Upper bearing of a hobby servo's output shaft, just under the water seal. Heights are from the mouth of its seat.

- Shaft: glass-filled plastic journal, 5.97 mm diameter, swinging through 180° at up to 62 rpm.
- Seat: moulded plastic, 9.28 mm bore, 1.9 mm deep. The bush must not turn or creep out.
- A shaft shoulder, 6.6 mm in diameter, lies 0.1 mm below the mouth.
- Side load up to 110 N, from horn and gear teeth.
- 0 to 50 °C, no lubrication after assembly.
- One per servo, 100,000 servos a year.

The load is high for the size: 110 N over 6 × 1.7 mm is about 11 MPa, at very low speed and with no later oiling. Porous bronze soaked in oil suits that. Pressing powder in a die and sizing it afterwards gives the bore and the outer ridges without cutting.

The bore is 6.03 mm, 0.06 over the journal. Part of that play goes when the bush is pressed in, and a little more when the plastic shaft warms up.

Outside, 24 ridges stand 9.4 mm over their crests on a 9.0 mm body. They bite 0.06 mm into the seat and stop the bush turning, while the body between them stays clear, so the plastic is not stretched all round. The outermost 0.1 mm at each end is smooth and at most 8.7 mm across.

The length is the full 1.9 mm of the seat. Chamfers of 0.1 mm at each end of the bore keep edges off the journal.

The part in CadQuery (millimetres):

```python
"""Bush."""

import math
import cadquery as cq

BUSH_BORE = 6.03
BUSH_D = 9
BUSH_L = 1.9
BUSH_CHAMFER = 0.1
BUSH_LAND = 0.15
BUSH_KNURL_D, BUSH_RIDGES = 9.4, 24


def polar(radius, degrees):
    return radius * math.cos(math.radians(degrees)), radius * math.sin(math.radians(degrees))


def knurl(root_d, crest_d, ridges, z):
    points = [polar((crest_d, root_d)[k % 2] / 2, 180 * k / ridges) for k in range(2 * ridges)]
    return cq.Workplane("XY").workplane(offset=z).polyline(points).close()


def bush_outline():
    return knurl(BUSH_D, BUSH_KNURL_D, BUSH_RIDGES, BUSH_CHAMFER)


# oil-filled plain bearing of the output shaft, ridged to bite into its seat
end_d = BUSH_D - 2 * BUSH_LAND
bush = (
    cq.Workplane("XY")
    .circle(end_d / 2)
    .extrude(BUSH_L)
    .faces("<Z or >Z")
    .edges()
    .chamfer(BUSH_CHAMFER)
    .union(bush_outline().extrude(BUSH_L - 2 * BUSH_CHAMFER))
    .faces(">Z")
    .workplane()
    .hole(BUSH_BORE)
    .faces("<Z or >Z")
    .edges(cq.selectors.RadiusNthSelector(0))
    .chamfer(BUSH_CHAMFER)
)

result = bush
```
